- Leads a bundle of fifteen cables and tubes, 29 mm thick, from a robot's base to a swivel above its shoulder.
- Datum: shoulder axis, heights from the pedestal, x to the back.
- Base: flat face at 348 high, four M5 threads at x 156 and 184, y ±21.5; the bundle comes up at x 169.
- Swivel on the shoulder axis, seat at 621 high: 52 mm spigot, four M3 on a 62.5 mm circle.
- Below it swings the arm, 355 to 460 high, 156 wide, with a tail 86 behind the axis whose corners have 12 mm radius, 132° to each side of straight ahead.
- On the arm's far end, 350 from the shoulder axis, the forearm turns 152° to each side of straight. It is 450 to 710 high and up to 154 wide, and its round nose, 60 in radius, is centred 450 from its pivot.
- Conduit and cables weigh about 2 kg and pull some 15 N sideways as they swing.
- The bundle must go in and out with its plugs on.
- 600 a year; visible.

The load is slight; the path makes this part. The bracket rises behind the arm, then runs forward at 36° above level and ends over the axis.

The arm's tail corner sweeps a radius of 111 mm and passes well inside the upright's front face, which stands at 144. At 132° the arm's flank comes closest, about 8 mm from the front corner. That limits the width to 70 mm, and the corner is rounded by 4 mm.

The folded forearm does not clear the bracket. At 152° its flank comes within 98 mm of the shoulder axis, while the upright reaches back to 196, so it strikes the upright once the shoulder has turned about 50° the same way. No upright fits between that flank and the arm's tail. So no bracket within this brief leaves both joints their full ranges, and the choice is the lead engineer's. I propose that the controller's work zone holds the elbow to 125° whenever the shoulder is more than 45° round the same way. That leaves about 16 mm, and costs the last 27° of the fold there. It has no buffer behind it: with the drives off, the forearm can still be pushed against the upright. The other way keeps the full fold but needs a new elbow: with the forearm some 70 mm higher, the bracket could step in between it and the arm. That is 43 mm for bundle and walls, 8 mm of air above and below, and the 10 mm by which arm and forearm overlap in height. The bracket below suits the first way. Until that limit is set, its upright stands in the folded forearm's path, and the robot must not run.

I cast it in A356, on its side round one core. A bent tube would need two welded flanges and give no way in for plugs. Here the back is left open, with a rebate for a lid, which also carries the core. Walls are 7 mm, wide enough for the lid's M3 threads, and the channel is 56 mm wide.

The foot is 10 mm thick with a 32 mm cable hole and a shallow seat for a rubber bush. Foot and head are milled, so the swivel stands square to the base.

The part in build123d (millimetres):

```python
"""Cable bracket."""

from functools import cache
from math import cos, pi, radians, sin, tan
from typing import NamedTuple
from build123d import *

UP = (0, 0, 1)
DOWN = (0, 0, -1)
AHEAD = (1, 0, 0)
LOW = (Align.CENTER, Align.CENTER, Align.MIN)
CUT = Mode.SUBTRACT
PITCH, FINE_PITCH = {3: 0.5, 4: 0.7, 5: 0.8, 6: 1, 8: 1.25}, 1
CLEAR = {3: 3.4, 4: 4.5, 5: 5.5, 6: 6.6, 8: 9}
LEAD_IN = 0.5
DRAFT = 1
PAD_STOCK = 2


class Holes(NamedTuple):
    """A pattern of like holes: plain (through), flat (counterbore), sunk, tapped (blind), nut (tapped through) or reamed (blind)."""

    at: list
    way: tuple
    d: float
    depth: float
    kind: str = "plain"
    fine: bool = False

    def pitch(self):
        return FINE_PITCH if self.fine else PITCH.get(self.d, 0)

    def places(self, lift=0):
        out = -Vector(self.way)
        return [Plane(Vector(p) + out * lift, z_dir=out).location for p in self.at]

    def threads(self):
        return [thread(self.d, p, Vector(p) + Vector(self.way) * self.depth, pitch=self.pitch()) for p in self.at]


def holes(spots, z, way, d, depth, kind="plain", fine=False):
    return Holes([(x, y, z) for x, y in spots], way, d, depth, kind, fine)


def holes_in(plane, spots, d, depth, kind="plain"):
    return Holes([tuple(plane.from_local_coords(p)) for p in spots], tuple(-plane.z_dir), d, depth, kind)


def thread(d, start, end, male=False, pitch=None):
    return {"male": male, "d": d, "pitch": pitch or PITCH[d], "from": list(start), "to": list(end)}


def polar(r, angle, x=0):
    return x + r * cos(radians(angle)), r * sin(radians(angle))


def circle_of(d, count, first=0, x=0):
    return [polar(d / 2, first + 360 * k / count, x) for k in range(count)]


def both_sides(*spots):
    return [(x, side * y) for x, y in spots for side in (1, -1)]


def corners(x, y, middle=0):
    return both_sides((middle + x, y), (middle - x, y))


NOSE_TOP = 348
CABLE_WAY, CABLE_WAY_X = 32, 169
BRACKET_SPOTS = corners(14, 21.5, CABLE_WAY_X + 1)
BRACKET_HALF, BRACKET_WALL, BRACKET_FOOT, BRACKET_EDGE = 35, 7, 10, 4
BRACKET_TOP, BRACKET_SOFFIT, BRACKET_FRONT, BRACKET_BACK, BRACKET_LEAN = 621, 563, 144, 196, 36
BRACKET_TIP, BRACKET_CHIN, BRACKET_CROWN, BRACKET_THROAT = -41, -23, 56, 44
BRACKET_BEND, BRACKET_INNER_BEND = 50, 24
BRACKET_KNEE = BRACKET_TOP - (BRACKET_BACK - BRACKET_CROWN) * tan(radians(BRACKET_LEAN))
BRACKET_CROOK = BRACKET_SOFFIT - (BRACKET_FRONT - BRACKET_THROAT) * tan(radians(BRACKET_LEAN))
LID_T, LID_START, LID_END = 2, 22, NOSE_TOP + BRACKET_FOOT + 1  # closes the bracket's back
LID_SLOPE = Plane((BRACKET_CROWN, 0, BRACKET_TOP), x_dir=AHEAD, z_dir=UP).rotated((0, BRACKET_LEAN, 0))
LID_BACK = Plane((BRACKET_BACK, 0, 0), x_dir=UP, z_dir=AHEAD)
LID_SCREW_Y = BRACKET_HALF - 3.5
LID_SPOTS = [(LID_SLOPE, both_sides((LID_START + 10, LID_SCREW_Y))), (LID_BACK, both_sides((475, LID_SCREW_Y), (LID_END + 12, LID_SCREW_Y)))]
LID_TAPS = [holes_in(face.offset(-LID_T), spots, 3, 8, "tapped") for face, spots in LID_SPOTS]
BRACKET_FOOT_HOLES = holes(BRACKET_SPOTS, NOSE_TOP, UP, CLEAR[5], BRACKET_FOOT)
BUSH_FLANGE_T = 2
BUSH_SEAT = 36
SWIVEL_SPIGOT = 52
SHOULDER_SWIVEL_SPOTS = circle_of(62.5, 4, 45)
BRACKET_TOP_TAPS = holes(SHOULDER_SWIVEL_SPOTS, BRACKET_TOP, DOWN, 3, 7, "tapped")
SUNK_HEAD = 9.1


def outline(points, rounds=None):
    """A sketch through points; rounds gives the radius at some of them, by their number."""
    with BuildSketch() as sketch:
        with BuildLine():
            Polyline(*points, close=True)
        make_face()
        for k, radius in (rounds or {}).items():
            fillet(sketch.vertices().sort_by_distance((*points[k], 0))[0], radius)
    face = sketch.face()
    return Sketch([face if face.normal_at().Z > 0 else -face])


def turned(section, at=(0, 0), mode=Mode.ADD):
    revolve(Pos(*at) * (Plane.XZ * outline(section)), Axis((*at, 0), UP), mode=mode)


def disc(d, z0, z1, at=((0, 0),), mode=Mode.ADD):
    with Locations(*[(x, y, z0) for x, y in at]):
        Cylinder(d / 2, z1 - z0, align=LOW, mode=mode)


def block(x0, x1, width, z0, z1, y=0, mode=Mode.ADD):
    with Locations(((x0 + x1) / 2, y, z0)):
        Box(x1 - x0, width, z1 - z0, align=LOW, mode=mode)


def across(sketch, half, taper=0, mode=Mode.ADD):
    """Extrudes a side view to both sides of y = 0."""
    extrude(Plane.XZ * sketch, half, both=True, taper=taper, mode=mode)


def seat(d, mouth, floor, x=0, y=0):
    """A round register with a lead-in."""
    way = 1 if floor > mouth else -1
    turned([(0, mouth), (d / 2 + LEAD_IN, mouth), (d / 2, mouth + way * LEAD_IN), (d / 2, floor), (0, floor)], (x, y), CUT)


def drilled_depth(pattern):
    return pattern.depth + {"tapped": 3 * pattern.pitch(), "reamed": 1}[pattern.kind]


def core_d(pattern):
    return pattern.d - {"tapped": pattern.pitch(), "nut": pattern.pitch(), "reamed": 0.2, "dowel": 0.2}.get(pattern.kind, 0)


def hole_shape(pattern):
    r, depth = pattern.d / 2, pattern.depth
    section = [(0, 0), (r, 0), (r, -depth), (0, -depth)]
    if pattern.kind in ("tapped", "reamed"):
        core, bottom = core_d(pattern) / 2, drilled_depth(pattern)
        section[3:] = [(core, -depth), (core, -bottom), (0, -bottom - core / tan(radians(59)))]
    if pattern.kind == "sunk":
        section[1:2] = [(SUNK_HEAD / 2, 0), (r, r - SUNK_HEAD / 2)]
    with BuildPart() as hole:
        turned(section)
    return hole.part


def drill(*patterns):
    for pattern in patterns:
        shape = hole_shape(pattern)
        with Locations(*pattern.places()):
            add(shape, mode=CUT)


def strip(line, thickness, radius):
    """The side view of bent sheet, round its middle line."""
    with BuildSketch() as sketch:
        with BuildLine():
            FilletPolyline(*line, radius=radius + thickness / 2)
        trace(line_width=thickness)
    return sketch.sketch


def bracket_outside():
    """Parted at y = 0; stock lies on its sole and its head."""
    stock = PAD_STOCK
    points = [(BRACKET_FRONT, NOSE_TOP - stock), (BRACKET_BACK, NOSE_TOP - stock), (BRACKET_BACK, BRACKET_KNEE), (BRACKET_CROWN - stock / tan(radians(BRACKET_LEAN)), BRACKET_TOP + stock),
              (BRACKET_TIP, BRACKET_TOP + stock), (BRACKET_CHIN, BRACKET_SOFFIT), (BRACKET_THROAT, BRACKET_SOFFIT), (BRACKET_FRONT, BRACKET_CROOK)]
    with BuildPart() as skin:
        across(outline(points, {2: BRACKET_BEND, 3: BRACKET_BEND, 5: 5, 6: BRACKET_INNER_BEND, 7: BRACKET_INNER_BEND}), BRACKET_HALF, DRAFT)
        flanks = [edge for edge in skin.edges() if edge.bounding_box().size.Y < 0.01 and abs(edge.center().Y) > 1]
        front = [edge for edge in flanks if NOSE_TOP < edge.center().Z < BRACKET_TOP and edge.center().X < BRACKET_BACK - 20 and LID_SLOPE.to_local_coords(edge.center()).Z < -20]
        fillet(front, BRACKET_EDGE)
    return skin.part


def lid_line(depth, start=LID_START, end=LID_END):
    """The back of the bracket, from the slope to the foot, so far under its skin."""
    first, half = LID_SLOPE.from_local_coords((start, 0, -depth)), radians(90 - BRACKET_LEAN) / 2
    return [(first.X, first.Z), (BRACKET_BACK - depth, BRACKET_KNEE - depth * tan(half)), (BRACKET_BACK - depth, end)]


def bracket_core(prints=3):
    """The cored channel, and the rebate for the lid that closes its back."""
    wall, lean = BRACKET_WALL, radians(BRACKET_LEAN)
    roof, floor, front = BRACKET_TOP - 12, BRACKET_SOFFIT + wall, BRACKET_FRONT + wall
    lip, sill = lid_line(12, LID_START + 4)[0], NOSE_TOP + BRACKET_FOOT
    mouth = lid_line(-1, LID_START + 4, sill)
    points = [(front, sill), *mouth[::-1], lip, (lip[0] - (roof - lip[1]) / tan(lean), roof), (BRACKET_TIP + 12, roof), (BRACKET_CHIN + 5, floor),
              (BRACKET_THROAT + wall * tan(lean / 2), floor), (front, BRACKET_CROOK + wall * tan(pi / 4 - lean / 2))]
    with BuildPart() as room:
        across(outline(points, {2: BRACKET_BEND + 1, 6: 4, 7: 4, 8: BRACKET_INNER_BEND + wall, 9: BRACKET_INNER_BEND + wall}), BRACKET_HALF - wall)
        fillet([e for e in room.edges() if e.bounding_box().size.Y < 0.01], 2)
        across(strip(lid_line((LID_T - prints) / 2, LID_START - 1, sill), LID_T + prints, BRACKET_BEND - LID_T), BRACKET_HALF + prints)
    return room.part


@cache
def make_cable_bracket():
    with BuildPart() as bracket:
        add(bracket_outside())
        block(-100, 250, 100, NOSE_TOP, BRACKET_TOP, mode=Mode.INTERSECT)
        add(bracket_core(), mode=CUT)
        seat(SWIVEL_SPIGOT, BRACKET_TOP, BRACKET_TOP - 13)
        disc(CABLE_WAY, NOSE_TOP, NOSE_TOP + BRACKET_FOOT, [(CABLE_WAY_X, 0)], CUT)
        disc(BUSH_SEAT, NOSE_TOP, NOSE_TOP + BUSH_FLANGE_T, [(CABLE_WAY_X, 0)], CUT)
        drill(BRACKET_TOP_TAPS, BRACKET_FOOT_HOLES, *LID_TAPS)
    return bracket.part


result = make_cable_bracket()
```
